- Keeps a metal piston from touching the bore of an air cylinder.
- Groove in the piston: 22 mm floor, 3.15 mm wide. The piston is one piece, 24.6 mm in diameter, so the ring has to go over it.
- Bore: 25 mm, hard anodised and polished.
- Side load up to 147 N, with the piston at the end of its stroke.
- Slides at up to 1,000 mm/s on a thin film of grease. A separate seal holds the pressure.
- 800 a year.

Acetal slides well on a polished anodised bore and is springy enough to snap over the piston. The ring is turned from rod and slit once.

It measures 22 mm inside and 24.9 mm outside. That leaves 0.05 mm to the bore on each side, while the piston's metal is 0.2 mm away, so the ring always touches first.

A width of 3 mm leaves 0.15 mm of play in the groove. The side load gives 147 / (25 × 3) = 2 MPa, which is light for acetal.

The slit is 1.5 mm wide. It lets the ring open over the 24.6 mm piston, bending it by about 0.6% on average. It also takes up growth: 30 degrees of warming lengthens the ring by about 0.25 mm, which closes the slit a little and does not jam the piston.

The part in FreeCAD (millimetres):

```python
"""Wear ring."""

import FreeCAD as App
import Part
from FreeCAD import Vector

BORE = 25
WEAR_GROOVE_D = 22
WEAR_RING_W, WEAR_RING_PLAY, WEAR_RING_SLIT = 3, 0.1, 1.5

ring = Part.makeCylinder((BORE - WEAR_RING_PLAY) / 2, WEAR_RING_W)
ring = ring.cut(Part.makeCylinder(WEAR_GROOVE_D / 2, WEAR_RING_W))
ring = ring.cut(Part.makeBox(WEAR_RING_SLIT, BORE, WEAR_RING_W, Vector(-WEAR_RING_SLIT / 2, 0, 0)))

result = ring
Part.show(result)
```
